Each battery of a cargo robot has eight cells in series. This part joins the plus pole of one cell to the minus pole of the next.

- Datum: midway between the two poles. They are 37.5 mm apart, flat, 16 mm in diameter, level with each other, and tapped M6, 8 mm deep.
- Cell positions vary by a few tenths of a millimetre.
- Current: up to 200 A for short times.
- A metal bar runs along the row of poles, its edge 18 mm from their centres. The next link in the same row is centred 75 mm away. Neither may be touched.
- The joints must stay low in resistance for years, in a closed box that may get damp.
- Quantity: 14 per robot, 1,400 a year.

Two hundred amperes over a short distance is a matter of copper section and clean faces. I cut the link by laser from 2 mm copper sheet, 20 mm wide. Its resistance between the poles is about 0.016 milliohm, so it makes 0.65 W at 200 A. At the narrowest place, beside a hole, 26.8 mm² carries 7.5 A/mm².

The 20 mm width covers the 16 mm poles fully and stays 8 mm from the bar. The length of 57.5 mm puts 10 mm of metal beyond each hole's centre, and 17.5 mm remains to the next link.

The holes are 6.6 mm for M6, which takes up the cells' scatter without forcing the poles. The corners are rounded to 5 mm. Tumbling removes burrs that would hold the faces apart, and a tin coat keeps the contacts from oxidising.

CAD program (FreeCAD, mm):

```python
"""Cell link."""

import FreeCAD as App
import Part
from FreeCAD import Vector

CLEAR = {3: 3.4, 4: 4.5, 5: 5.5, 6: 6.6, 8: 9, 10: 11, 12: 13.5}  # clearance holes
CELL_T = 37
SEPARATOR_T = 0.5
CELL_PITCH = CELL_T + SEPARATOR_T
LINK_W = 20
LINK_T = 2


def plate(length, width, thick, corner, *hole_sets):
    """A flat plate with round corners; each set of holes is (diameter, places)."""
    part = Part.makeBox(length, width, thick, Vector(-length / 2, -width / 2, 0))
    if corner:
        upright = [e for e in part.Edges if e.BoundBox.ZLength > thick / 2]
        part = part.makeFillet(corner, upright)
    for diameter, places in hole_sets:
        for x, y in places:
            part = part.cut(Part.makeCylinder(diameter / 2, thick + 2, Vector(x, y, -1)))
    return part


result = plate(LINK_W, CELL_PITCH + LINK_W, LINK_T, 5, (CLEAR[6], [(0, -CELL_PITCH / 2), (0, CELL_PITCH / 2)]))
Part.show(result)
```
